To set the zero of a robot's slewing axis, a fitter stands a loose 12 mm pin upright in a gauge on the fixed base. A piece on the side of the turning frame must then hold that pin in one position.

Requirements, measured from the middle of a milled seat on the frame:
- The seat is 299 mm long and 41 mm high, its corners rounded to 7.5 mm, with two M12 threads, 22 mm deep, 125 mm to either side.
- At zero the pin's axis stands 90 mm forward of the middle and 26 mm out from the seat.
- The pin is 367 mm from the slewing axis; the zero must be good to 0.03°.
- Hand forces only. The pin is taken out before the robot moves.
- Press shop, washed down.
- One per robot, 300 a year.

A bar with a notch does this. I saw it from bright 40 × 25 mm flat bar in S235, 296 mm long, so that it stays within the seat but for its square corners, which overhang the seat's rounded ones by under 2 mm, and mill only what the job needs.

The notch is 12 mm wide and 6 mm deep in the outer face, 90 mm from the middle. Its floor lies 19 mm from the seat, 1 mm behind the pin's back. The pin's centre stands 1 mm outside the bar's face, so the widest chord inside the notch is 11.8 mm. That leaves about 0.08 mm of play each side, or 0.013° at 367 mm.

That 1 mm is there because the floor of a 5 mm deep notch would just touch the pin, and a small error in the pin's place would keep it out. The sides have no room for paint: a usual coat of 0.06 to 0.1 mm takes up most or all of the play. So the notch is masked from the paint, and greased against rust.

Two M12 screws sit in counterbores 22 mm wide and 13 mm deep. 12 mm of steel remains under the heads, and M12 × 30 screws reach 18 mm into the frame. The nearer counterbore ends 18 mm from the notch. There is also a tapped M12 hole in the middle. The bar is painted, but for the notch and the two dowel holes.

The screws alone don't place the bar well enough. Their 13.5 mm holes let it shift 0.75 mm either way, which is 0.12° at 367 mm, four times what is allowed. So two 8 mm dowels place it, 50 mm to either side of the middle, in holes reamed through the bar. I ask the frame's designer for two holes to match in the seat, reamed to 8 mm and 15 mm deep. The notch's play of 0.013° then leaves 0.017°, or 0.11 mm, for errors in the places of these holes and the notch.

CAD program (FreeCAD, mm):

```python
"""Damper block: the bar whose notch holds the zero pin. It carries no damper."""

import FreeCAD as App
import Part
from FreeCAD import Vector

CLEARANCE = {3: 3.4, 4: 4.5, 5: 5.5, 6: 6.6, 8: 9, 10: 11, 12: 13.5, 16: 17.5, 20: 22, 24: 26}
CHEEK_FACE = 340


def holes(points, d, top, depth):
    """Cylinders of diameter d that go down from top at each of the points."""
    return [Part.makeCylinder(d / 2, depth, Vector(x, y, top - depth)) for x, y in points]


SYNC_SHAFT_AT = (30, 366)
ZERO_PIN = 12
BLOCK_FACE, BLOCK_SCREWS = Vector(-60, CHEEK_FACE, 427), [(-125, 0), (125, 0)]
BLOCK_L, BLOCK_H, BLOCK_T = 296, 40, 25
BLOCK_NOTCH = Vector(SYNC_SHAFT_AT[0] - BLOCK_FACE.x, 0, SYNC_SHAFT_AT[1] - CHEEK_FACE)

BLOCK_CUTS = holes(BLOCK_SCREWS, 22, BLOCK_T, 13)  # counterbores
BLOCK_CUTS += holes(BLOCK_SCREWS, CLEARANCE[12], BLOCK_T - 13, BLOCK_T - 13 + 1)  # screws
BLOCK_CUTS += holes([(0, 0)], 12, BLOCK_T, BLOCK_T + 1)  # lifting screw
BLOCK_CUTS += holes([(-50, 0), (50, 0)], 8, BLOCK_T, BLOCK_T + 1)  # dowels: they place the bar; the screws only hold it

part = Part.makeBox(BLOCK_L, BLOCK_H, BLOCK_T, Vector(-BLOCK_L / 2, -BLOCK_H / 2, 0))
for cut in BLOCK_CUTS:
    part = part.cut(cut)

notch = Part.makeBox(ZERO_PIN, BLOCK_H, ZERO_PIN + 2,
                     BLOCK_NOTCH - Vector(ZERO_PIN / 2, BLOCK_H / 2, (ZERO_PIN + 2) / 2))
part = part.cut(notch)  # leaves 1 behind the pin; masked from the paint

result = part.removeSplitter()
Part.show(result)
```
